In each ear of a robot's head an ultrasonic receiver listens for a 40 kHz beacon. Design the piece that mounts the receiver in the ear's flat front and frames it.

- The ear's front is a painted nylon wall, 3 mm thick, with a 20.3 mm hole. Its cut edge must not show.
- Behind the wall there is at least 12 mm of free depth.
- The receiver is a can 16 mm across and 12 mm long, weighing 2 g. Its front should lie 1 mm ahead of the wall's face, slightly sunk in the frame so that fingers don't touch it.
- Sound must reach it freely from up to 45° to each side.
- It should look like a dark, smooth-edged bezel against the silver ear.
- No screws on the face; the joint is not opened in service.
- 200 a year, for indoor use.

This is a round part with a clean visible face, so I turn it from black ABS rod. It needs no paint and takes glue well.

A flange 29 mm across covers the 20.3 mm hole with more than 4 mm to spare all round. It is 2 mm thick, which leaves the can's front 1 mm below its face. The outer edge is rounded to 1.5 mm. The mouth of the bore is chamfered at 45° through the flange's full thickness, so it opens as widely as the sound needs.

Behind the flange a 20 mm sleeve reaches 9 mm back through the wall. Its 16.1 mm bore holds the can over that length, on about 450 mm², which keeps it straight and gives the glue ample area. The sleeve's wall is just under 2 mm. A 0.5 mm chamfer leads it into the ear.

The model, in CadQuery:

```python
"""Ear ring."""

import cadquery as cq

CAN_D = 16
EAR_RING_D = 29
EAR_SLEEVE = (20, 9)

d, deep = EAR_SLEEVE
bezel = (
    cq.Workplane("XY")
    .circle(EAR_RING_D / 2)
    .extrude(2)
    .faces(">Z")
    .edges()
    .fillet(1.5)
    .faces("<Z")
    .workplane()
    .circle(d / 2)
    .extrude(deep)
    .faces("<Z")
    .edges()
    .chamfer(0.5)
    .faces(">Z")
    .workplane()
    .cskHole(CAN_D + 0.1, CAN_D + 0.1 + 2 * 2, 90)
)

result = bezel
```
